A steel angle ties one corner of a machine to the floor. Design the piece that stiffens each of its two open ends.

- The angle is 4 mm thick and 112 mm wide. Its foot reaches 120 mm out from the machine's post, and its upright stands 80 mm high against the post.
- Floor rods pass through the foot in two rows, 45 and 100 mm from the post. In each row they stand in the middle and 38 mm to either side.
- Four M6 screws hold the upright, 60 mm above the foot's underside. The outer ones are 42 mm from the middle.
- Spanner and key must reach all of these.
- The rods pull down with 2 kN in all, at worst on the outer row.
- Indoors, painted; 80 a year.

The pull makes 2 kN × 100 mm = 200 N m at the post. The bare angle, 112 mm wide and 4 mm thick, would see about 670 MPa there and fold open. Two upright webs of 4 mm S235 bring this down to 200,000 / (2 × 4 × 80² / 6) = 23 MPa.

The web covers the angle's whole end, 120 mm long and 80 mm high. Its upper edge falls from 80 mm near the post to 8 mm at the tip, as the moment falls toward the rods. Stress stays below 30 MPa along the slope.

It is welded on outside the angle's ends, so the inner width stays free. The middles of the outer rods stay 18 mm from the web and those of the outer screws 14 mm, enough for tools. The flat blank is cut by laser and coated with the anchor. One shape serves both ends.

The model, in build123d:

```python
"""Anchor gusset."""

from build123d import *

ANCHOR_OUT = 120
ANCHOR_H = 80
ANCHOR_T = 4


def outline(*corners):
    """A face through (x, y) corners; a third number is the radius at that corner."""
    with BuildSketch() as face:
        with BuildLine():
            Polyline(*[c[:2] for c in corners], close=True)
        make_face()
        for corner in corners:
            if len(corner) > 2:
                fillet(face.vertices().sort_by_distance(corner[:2])[0], corner[2])
    return face.face() if face.face().normal_at().Z > 0 else -face.face()


with BuildPart() as gusset:
    extrude(Plane.XZ * outline((-ANCHOR_OUT, 0), (0, 0), (0, ANCHOR_H), (-10, ANCHOR_H), (-ANCHOR_OUT, 8)), amount=ANCHOR_T / 2, both=True)

result = gusset.part
```
